Under each funnel of a vacuum filter sits a base that holds the filter stack and drains it. Heights are from its weld joint with the valve body below, which is 19 mm outside and 16 mm inside. A gasket (47 mm outside, 41 mm inside, 1.75 mm thick when squeezed) lies with its underside at 32.4 mm; on it lies a 47 mm support ring, 3.5 mm thick, and then a membrane of 47 or 50 mm. The funnel's flange, 61 mm across, ends at 32.7 mm and has a 53.2 mm recess to centre it. A clamp fork with a 54 mm slot presses upward at 20.5 mm with 91 N. Fingers must reach ring and gasket. Full vacuum, water, ethanol, 180 °C. Yearly quantity: 2,400.

Seat and centring rim have to be concentric, so both are turned in one chucking from 316L bar.

The flange is 61 mm across, like the funnel's, and 11.5 mm thick, which puts its underside at 20.5 mm for the fork. Its top face is at 32 mm, so a 0.7 mm gap stays under the funnel and the clamp's force goes through the gasket instead.

A curb 53 mm across centres the funnel with 0.2 mm of play. It ends at 36.5 mm, below the membrane at 37.65, so a 50 mm disc lies flat over it. Inside is a 47.4 mm pocket for gasket and ring. Two 16 mm notches, front and rear, open the curb for fingers.

Below the pocket a shallow cone leads from 40 mm to a 12 mm drain. The drain widens to 16 mm over its last 15 mm, for a weld wall of 1.5 mm. Outside, the body starts at 51 mm under the flange, which passes the fork's slot, and tapers to 19 mm.

CAD program (OpenSCAD, mm):

```openscad
// Filter base. z = 0 is the flange's top face, 32 mm above the weld joint, which is at BASE_END.

$fn = 192;

DRAIN_D = 12;
EDGE = 0.5;
VALVE_Z = 65;
BODY_D = 19;
BODY_TOP = 25;
THROAT_D = 16;
BASE_Z = 122;
FLANGE_D = 61;
BASE_T = 11.5;
CONE_D = 51;
CONE_Z = -29;
CONE_R = 6;
BASE_END = VALVE_Z + BODY_TOP - BASE_Z;
CURB_D = 53;
CURB_H = 4.5;
POCKET_D = 47.4;  // for the 47 mm gasket and support ring
POCKET_Z = 0.4;
NOTCH_W = 16;  // opens the curb front and rear for forceps and fingers
NOTCH_Z = 0.6;
OPEN_D = 40;
SUMP_Z = -3;
THROAT_L = 15;  // the drain widens over this length to the thin wall of the weld

// A body of revolution about z from [diameter, z] corners.
module turned(corners) {
    rotate_extrude()
        polygon([for (c = corners) [c[0] / 2, c[1]]]);
}

// The fillet between the drain's outside and the cone, as [diameter, z] points.
CONE_TURN = atan2((CONE_D - BODY_D) / 2, -BASE_T - CONE_Z);
CONE_STEPS = 16;
CONE_FILLET = [
    for (i = [0 : CONE_STEPS])
        let (a = 180 - CONE_TURN * i / CONE_STEPS)
        [BODY_D + 2 * CONE_R * (1 + cos(a)),
         CONE_Z - CONE_R * tan(CONE_TURN / 2) + CONE_R * sin(a)]
];

BASE_BELOW = concat(
    [[BODY_D, BASE_END]],
    CONE_FILLET,
    [[CONE_D, -BASE_T], [FLANGE_D - 2 * EDGE, -BASE_T], [FLANGE_D, EDGE - BASE_T]]
);
BASE_ABOVE = [
    [FLANGE_D, -EDGE],
    [FLANGE_D - 2 * EDGE, 0],
    [CURB_D, 0],
    [CURB_D, CURB_H - EDGE],
    [CURB_D - 2 * EDGE, CURB_H]
];
BASE_INSIDE = [
    [POCKET_D + 2 * EDGE, CURB_H],
    [POCKET_D, CURB_H - EDGE],
    [POCKET_D, POCKET_Z],
    [OPEN_D, POCKET_Z],
    [DRAIN_D, SUMP_Z]
];
BASE_TAPER = [[DRAIN_D, BASE_END + THROAT_L], [THROAT_D, BASE_END]];

difference() {
    turned(concat(BASE_BELOW, BASE_ABOVE, BASE_INSIDE, BASE_TAPER));
    translate([-NOTCH_W / 2, -FLANGE_D / 2, NOTCH_Z])
        cube([NOTCH_W, FLANGE_D, CURB_H]);
}
```
